- The hub on which a gripper's thumb turns, by 19 degrees, between two frame plates.
- Datum: pivot axis, midway between the plates. x to the wrist, y to the back, z up.
- Bearings: flanged bushes of 5 mm bore in both plates, from z = ±14.5 to ±20.5. The plates end at z = ±21.
- Drive: a link with a 5 mm bush in a 3 mm eye, z = 23.5 to 26.5, at (24, 1). It pushes with 550 N. An M3 screw, 6 mm long, in the pin's end keeps it on.
- Fixed stop: a 7 mm pin at (18.6, 9.3), from z = 11 upward, which the hub meets when the thumb is open.
- Thumb: a 3 mm metal back whose inner face passes through (20.5, -15.5), runs at 240 degrees and faces 150 degrees. It brings 94 N, 100 mm from the pivot.
- A magnet shaft turns with the hub: 3 mm shoulder 10 mm long, M2.5 thread 4 mm long. It enters on the axis from below, and its head stays outside the lower plate.
- Quantity: 40 a year.

Pivot, drive pin and thumb seat all lie in different planes, and 9.4 N m passes between them. One milled block of 7075-T6 avoids joints in that path.

The body is 22 mm wide and ends in a flat for the thumb's back, 25.5 mm from the pivot. The flat is about 20 mm long and takes five M3 screws in 6 mm of thread. Three sit toward the thumb's tip, where the grasp tries to lift the back. A 14 mm cross hole lightens the body.

Journals of 5 mm at both ends run in the plates' bushes. The lower one is bored for the magnet shaft, which screws into the hub.

The drive lever is 7.5 mm thick, and its flank meets the stop. From it a 7 mm stub climbs past the upper plate to the link's layer. At the stub's root, 550 N x 10.5 mm over 34 mm³ gives about 170 MPa, which the alloy carries well.

CAD program (build123d, mm):

```python
"""Thumb core."""

import math
from functools import cache
from build123d import *

def polar(r, angle):
    return Vector(r * math.cos(math.radians(angle)), r * math.sin(math.radians(angle)))


def heading(v):
    return math.degrees(math.atan2(v.Y, v.X))


FINGER_Z = 30  # each finger's centre from the middle plane
JOURNAL = 5
MAIN_JOURNAL = 8
LINK_T = 3
RUN, END_PLAY, HEAD_PLAY = 0.03, 0.05, 0.1  # a journal's clearance, and an eye's to its flange's seat and to its screw's head
GAP = 0.5  # between links
EYE_R = 5
LEAD = 0.3  # lead-in of bores, journals and threads
M25 = 2.5
M3 = 3
M4 = 4
RETAINER = {JOURNAL: M3, MAIN_JOURNAL: M4}
CORE = (FINGER_Z - 3, FINGER_Z + 3)  # the middle layer of a finger's links
INNER = (CORE[0] - GAP - LINK_T, CORE[0] - GAP)  # the layer of the thumb's drive link
PLATE = (17, 21)
HUB_Z = PLATE[0] - 2  # the seats of the thumb's bushes begin here; the flanges lie inside them, in the gap to the hub
AXLE_D = 3
SHAFT_L = 10
SHAFT_THREAD = 4
THUMB_PIVOT, THUMB_PIN = Vector(50, -13), Vector(74, -12)
THUMB = Plane((70.5, -28.5, 0), x_dir=polar(1, 240), z_dir=polar(1, 150))  # x along the prongs, z toward the grasp
THUMB_SIDE = Plane(THUMB.origin, x_dir=THUMB.x_dir, z_dir=(0, 0, -1))  # its outline, y toward the grasp
BACK_TAIL, TAIL_W = -9, 22  # the back's tail lengthens its seat on the core
CORE_SCREWS = [(7.5, -7.5), (7.5, 0), (7.5, 7.5), (-4.5, -6), (-4.5, 6)]
CORE_THREAD = 6
THUMB_LEVER_Z = 7


def belt(*nodes):
    """The outline that runs anticlockwise round circles (centre, radius); a negative radius is a hollow."""
    nodes = [(Vector(c), r) for c, r in nodes]
    runs = []
    for (a, ra), (b, rb) in zip(nodes, nodes[1:] + nodes[:1]):
        angle = heading(b - a) - math.degrees(math.asin((rb - ra) / (b - a).length))
        runs.append((a + polar(ra, angle - 90), b + polar(rb, angle - 90), angle))
    edges = []
    for (start, end, angle), following in zip(runs, runs[1:] + runs[:1]):
        edges.append(Edge.make_line(start, end))
        if (following[0] - end).length > 1e-6:
            edges.append(Edge.make_tangent_arc(end, polar(1, angle), following[0]))
    return Face(Wire(edges))


def boss(outline, z0, z1, on=Plane.XY, mode=Mode.ADD):
    extrude(on.offset(z0) * outline, amount=z1 - z0, dir=on.z_dir, mode=mode)


def holes(places, d, z0, z1, on=Plane.XY):
    add([on * Solid.make_cylinder(d / 2, abs(z1 - z0), Plane(Vector(p) + Vector(0, 0, min(z0, z1)))) for p in places], mode=Mode.SUBTRACT)


def pillars(places, d, z0, z1, on=Plane.XY):
    add([on * Solid.make_cylinder(d / 2, abs(z1 - z0), Plane(Vector(p) + Vector(0, 0, min(z0, z1)))) for p in places])


def spigots(places, d, root, tip):
    """Round pins for holes of diameter d, with a lead-in at their tips."""
    r, way = (d - RUN) / 2, math.copysign(1, tip - root)
    pillars(places, 2 * r, root, tip - way * LEAD)
    add([Solid.make_cone(r, r - LEAD, LEAD, Plane(Vector(p) + Vector(0, 0, tip - way * LEAD), z_dir=(0, 0, way))) for p in places])


def journal_length(width):
    return GAP + width + HEAD_PLAY


def journals(places, face, way, back=None, d=JOURNAL, width=LINK_T):
    """Journals on the face for eyes of that width, tapped as far as back for a retaining screw."""
    tip = face + way * journal_length(width)
    spigots(places, d, face, tip)
    if back is not None:
        holes(places, RETAINER[d], back, tip)


CORE_W = HUB_Z - GAP
CORE_NOSE, CORE_R = 11.5, 3  # the centre and radius of the core's front corner


def thumb_point(along, out):
    return THUMB_SIDE.from_local_coords((along, out))


def core_outline(play=0.0, rear=BACK_TAIL):
    return belt((THUMB_PIVOT, 5 + play), (thumb_point(CORE_NOSE, CORE_R), CORE_R + play), (thumb_point(rear, CORE_R), CORE_R + play))


SHAFT_BORE, SHAFT_SEAT, CORE_BORE = AXLE_D + 0.1, SHAFT_L - PLATE[1] - END_PLAY, 14


@cache
def make_thumb_core():
    """The thumb's hub between the frame plates, with the lever for the drive link.

    The pivot axis stands at x = 50, y = -13; z = 0 lies midway between the plates.
    """
    with BuildPart() as part:
        boss(core_outline(), -TAIL_W / 2, TAIL_W / 2)
        pillars([THUMB_PIVOT], 2 * EYE_R - 0.4, -CORE_W, 0)
        boss(belt((THUMB_PIVOT, EYE_R), (thumb_point(BACK_TAIL, 3), 3), (THUMB_PIN, EYE_R)), THUMB_LEVER_Z, CORE_W)
        pillars([THUMB_PIN], 7, CORE_W, INNER[0] - GAP)
        journals([THUMB_PIN], INNER[0] - GAP, 1, INNER[0] - 4)
        for way in (1, -1):
            spigots([THUMB_PIVOT], JOURNAL, way * CORE_W, way * (PLATE[1] + END_PLAY))
        holes([THUMB_PIVOT], SHAFT_BORE, -PLATE[1] - END_PLAY, SHAFT_SEAT)
        holes([THUMB_PIVOT], M25, SHAFT_SEAT, SHAFT_SEAT + SHAFT_THREAD + 1.5)
        holes([thumb_point(-0.7, 14)], CORE_BORE, -CORE_W, CORE_W)
        holes(CORE_SCREWS, M3, 0, CORE_THREAD, THUMB)
    return part.part


result = make_thumb_core()
```
